- Carries the loaded end of a slow output spindle in a small plastic gear case, and takes its end thrust.
- Spindle journal: 7.96 mm diameter, 2.2 mm long, with a 0.3 mm chamfer at its front end.
- Seat: a 9.91 mm bore in acetal, 1.75 mm deep, measured forward from the pocket floor.
- Behind that floor: a gear's flat face at 0.45 mm, which needs 0.1 mm of end float. The pocket is 11.04 mm across here.
- Load: up to 47 N radial, in pulses of a second.
- Motion: ±40°, at most 57 rpm. Greased for life, dry rooms, 0 to 40 °C.
- Number: 60,000 a year.

Between the 7.96 mm journal and the 9.91 mm seat there is room for a wall of only 1 mm. Phosphor bronze, turned from rod and reamed, holds an accurate bore at that thickness.

The bore is 8 mm, which gives 0.04 mm of running play. The bush is 2.1 mm long, and the journal's chamfer leaves 1.8 mm of contact. The pressure is 47 / (8 × 1.8) = 3.3 MPa, at a sliding speed of 24 mm/s; that is light duty for greased bronze.

The outside is 10 mm, so the bush sits 0.09 mm tight in the acetal. Since plastic relaxes, the press fit isn't left alone: a flange 11 mm across stops the bush from moving forward. At 0.35 mm thick, the flange leaves exactly the 0.1 mm of float to the gear and serves as its thrust face. A 0.2 mm chamfer starts the sleeve in its bore.

The model, in build123d:

```python
"""Front bush."""

from build123d import *

SMALL_LEAD_IN = 0.2
JOURNAL_D = 8
FRONT_BUSH = (JOURNAL_D, 10, 2.1, 11, 0.35)  # bore, outside, length, flange, flange's thickness
BASE = (Align.CENTER, Align.CENTER, Align.MIN)
HANG = (Align.CENTER, Align.CENTER, Align.MAX)


def flanged_bush(bore, outside, length, flange, flange_t):
    """The flange's bearing face lies on z = 0, the sleeve points to -z."""
    with BuildPart() as bush:
        Cylinder(outside / 2, length - flange_t, align=HANG)
        chamfer(bush.edges().sort_by(Axis.Z)[0], SMALL_LEAD_IN)
        Cylinder(flange / 2, flange_t, align=BASE)
        Hole(bore / 2)
    return bush.part


result = flanged_bush(*FRONT_BUSH)
```
